- Lifts a 55 g four-rotor drone, one rotor of four; turns anticlockwise seen from above.
- Lift: 14 g in hover, 25 g at full throttle, at up to 48,000 rpm.
- Torque available: 0.6 mN m continuous, 0.95 peak.
- Motor shaft: 1.0 diameter, plain, its end 5 above the motor's face. A fixed cap covers the first 0.8.
- Duct round it: 46.5 bore, from 1.1 to about 10 above the motor's face. Blades must stay within that height, and at least 3 clear of the wall, which dents in knocks.
- Pushed on by hand and pulled off for replacement.
- 400,000 a year.

A 38 mm diameter leaves 4.25 mm to the duct. Two blades are estimated to give 17.3 g at 40,000 rpm for 0.57 mN m, so hover stays inside the continuous torque.

The chord is widest, 6.2 mm in plan, about halfway out. Pitch falls from 25° near the hub to 11° near the tip, because the tip moves faster. The sections are cambered, 0.8 mm thick with 0.3 mm edges, which the mould can still fill.

At 48,000 rpm each blade pulls on its root with about 13 N. Over 2.1 mm² that is 6 MPa, low for PP, which also bends when it hits something.

The 6 mm hub grips the plain shaft with three flats on a 0.93 mm circle. Flats give way more evenly than a full round bore 0.07 mm too small. A cone leads the shaft in, and a shoulder 3.4 mm up sets the height, leaving 0.8 mm over the cap.

The part in FreeCAD (millimetres):

```python
"""Propeller CCW."""

import FreeCAD as App
import Part
from FreeCAD import Vector
import math

HUB_D, HUB_H, HUB_EYE = 6, 4.2, 0.6
HUB_BORE, HUB_GRIP, HUB_SEAT = 1.1, 0.93, 3.4  # three flats grip the shaft, whose end meets a shoulder
BLADE = [  # radius; leading edge across and high; trailing edge across and high
    (2.2, 1.1, 2.7, -1.4, 1.5), (4.5, 1.3, 2.9, -2.7, 1.0), (7, 1.5, 3.0, -4.0, 0.7), (9.8, 1.6, 3.0, -4.6, 0.8),
    (13.2, 1.7, 2.9, -3.6, 1.4), (16, 1.5, 2.75, -2.3, 1.85), (18.3, 1.3, 2.6, -1.3, 2.1)]
PROP_R = 19
BLADE_T, BLADE_EDGE, CAMBER = 0.8, 0.3, 0.04  # the thinnest blade and edge that the mould fills
AEROFOIL = [(0.08, 0.8), (0.2, 0.98), (0.45, 1), (0.72, 0.94), (0.9, 0.72)]  # share of the chord, share of the thickness


def spline(points):
    curve = Part.BSplineCurve()
    curve.interpolate(points)
    return curve.toShape()


def blade_section(r, lead_y, lead_z, trail_y, trail_z):
    """A cambered aerofoil with a rounded nose and a tapered tail."""
    chord = lead_y - trail_y
    stations = [(0, BLADE_EDGE), *[(s, share * BLADE_T) for s, share in AEROFOIL], (1, BLADE_EDGE)]
    back, face = [[Vector(r, lead_y - s * chord, lead_z + s * (trail_z - lead_z) + 4 * CAMBER * chord * s * (1 - s) + side * t / 2) for s, t in stations] for side in (1, -1)]
    return Part.Wire([
        spline(back),
        Part.LineSegment(back[-1], face[-1]).toShape(),
        spline(face[::-1]),
        Part.LineSegment(face[0], back[0]).toShape(),
    ])


def make_blade():
    r, lead_y, lead_z, trail_y, trail_z = BLADE[-1]
    tip = (PROP_R, lead_y - 0.35, lead_z - 0.08, trail_y + 0.5, trail_z + 0.08)
    return Part.makeLoft([blade_section(*row) for row in (*BLADE, tip)], True, False, False, 8)


def make_propeller_ccw():
    """Turns anticlockwise from above. Origin under the hub."""
    origin, up = Vector(0, 0, 0), Vector(0, 0, 1)

    profile = [(HUB_EYE / 2, 0.55), (HUB_BORE / 2 + 0.3, 0), (HUB_D / 2 - 0.4, 0), (HUB_D / 2, 0.7), (HUB_D / 2, HUB_H - 1), (HUB_D / 2 - 0.8, HUB_H), (HUB_EYE / 2, HUB_H)]
    points = [Vector(x, 0, z) for x, z in profile]
    hub = Part.Face(Part.makePolygon(points + points[:1])).revolve(origin, up, 360)
    shoulders = [e for e in hub.Edges if isinstance(e.Curve, Part.Circle) and e.Curve.Radius > 2 and e.Curve.Center.z > 2]
    hub = hub.makeFillet(1, shoulders)

    # The cylinder's seam is turned to -x, where a flat removes it
    bore = Part.makeCylinder(HUB_BORE / 2, HUB_SEAT).rotated(origin, up, 180)
    corner_r = HUB_GRIP / 2 / math.cos(math.pi / 3)
    corners = [Vector(corner_r * math.cos(a), corner_r * math.sin(a), 0) for a in (0, 2 * math.pi / 3, 4 * math.pi / 3)]
    grip = Part.Face(Part.makePolygon(corners + corners[:1])).extrude(Vector(0, 0, HUB_SEAT))
    hub = hub.cut(bore.common(grip))

    blade = make_blade()
    return hub.fuse([blade, blade.rotated(origin, up, 180)])


result = make_propeller_ccw()
Part.show(result)
```
